A robot's turning axis has a hollow reducer, and this gear passes the motor's torque to its input sleeve. The sleeve ends in a shoulder, 196 mm across, with eight M6 threads on a 176 mm circle and a 149.96 mm spigot 8 mm high; cables pass through the middle in a 130 mm tube. The mating pinion has 24 teeth of module 2.5 at 170 mm centres, covers the band from 3 mm below to 22 mm above the shoulder, and needs 0.18 mm of backlash. Peak torque is 219 N m and speed 712 rpm, in grease, inside a room 308 mm across and 30 mm high above the shoulder. The maker can't grind flanks. Yearly need: 1,000.

Centres of 170 mm and a 24-tooth pinion fix 112 teeth: 2.5 x (112 + 24) / 2 = 170. The peak tooth force is 219 / 0.14 = 1,560 N.

The gear is turned from a ring of 16MnCr5, hobbed and case hardened. Only the bore is ground. The flanks stay as hardened. The finished teeth are 0.09 mm thin, half of the mesh's backlash, so they are hobbed thinner still, by what they grow in the quench.

The rim is 20 mm wide and lies wholly inside the pinion's band. Inside 240 mm the web is only 10 mm thick. That saves weight and leaves a recess in which the M6 heads lie below the rim's face. The 150 mm bore centres on the spigot, and eight 6.6 mm holes clamp the web to the shoulder. About 17 mm of rim remains under the tooth roots.

The part in CadQuery (millimetres):

```python
"""Centre gear."""

import math
import cadquery as cq


def polar(r, angle):
    return r * math.cos(math.radians(angle)), r * math.sin(math.radians(angle))


EDGE_BREAK = 0.5
MOTOR_BACKLASH = 0.09  # off this gear's teeth
MODULE, TEETH = 2.5, 112
OUTSIDE, HEIGHT = 285, 20
BORE, WEB = 150, 10
RECESS = 240


def half_tooth(module, teeth, r, backlash):
    """Half the angle of a 20 degree involute tooth at that radius."""
    pitch, pressure = module * teeth / 2, math.radians(20)
    roll = math.acos(min(1, pitch * math.cos(pressure) / r))
    return math.degrees((math.pi * module / 2 - backlash) / (2 * pitch) + math.tan(pressure) - pressure - math.tan(roll) + roll)


def flank(module, teeth, backlash, low=-1.25, high=1.25, count=3):
    """(radius, half angle) up one flank."""
    pitch = module * teeth / 2
    root, tip = pitch + low * module, pitch + high * module
    radii = [root + (tip - root) * k / (count - 1) for k in range(count)]
    return [(r, half_tooth(module, teeth, r, backlash)) for r in radii]


# turned blank, with the edges at its two ends chamfered
blank = (
    cq.Workplane("XZ")
    .polyline([
        (BORE / 2 + EDGE_BREAK, 0),
        (OUTSIDE / 2 - EDGE_BREAK, 0),
        (OUTSIDE / 2, EDGE_BREAK),
        (OUTSIDE / 2, HEIGHT - EDGE_BREAK),
        (OUTSIDE / 2 - EDGE_BREAK, HEIGHT),
        (RECESS / 2 + EDGE_BREAK, HEIGHT),
        (RECESS / 2, HEIGHT - EDGE_BREAK),
        (RECESS / 2, WEB),
        (BORE / 2, WEB),
        (BORE / 2, EDGE_BREAK),
    ])
    .close()
    .revolve(360, (0, 0, 0), (0, 1, 0))
)

# hub screws
screws = (
    cq.Workplane("XY")
    .polarArray(176 / 2, 0, 360, 8)
    .circle(6.6 / 2)
    .extrude(WEB)
)

# gaps of the spur gear; a tooth stands on +x
step, side = 360 / TEETH, flank(MODULE, TEETH, MOTOR_BACKLASH)
one = [polar(r, a) for r, a in side]
other = [polar(r, step - a) for r, a in side]
gap = (
    cq.Workplane("XY")
    .moveTo(*one[0])
    .threePointArc(one[1], one[2])
    .lineTo(*other[2])
    .threePointArc(other[1], other[0])
    .close()
    .extrude(HEIGHT)
    .val()
)
gaps = cq.Workplane("XY").polarArray(0, 0, 360, TEETH).eachpoint(lambda loc: gap.moved(loc))

result = blank.cut(screws).cut(gaps)
```
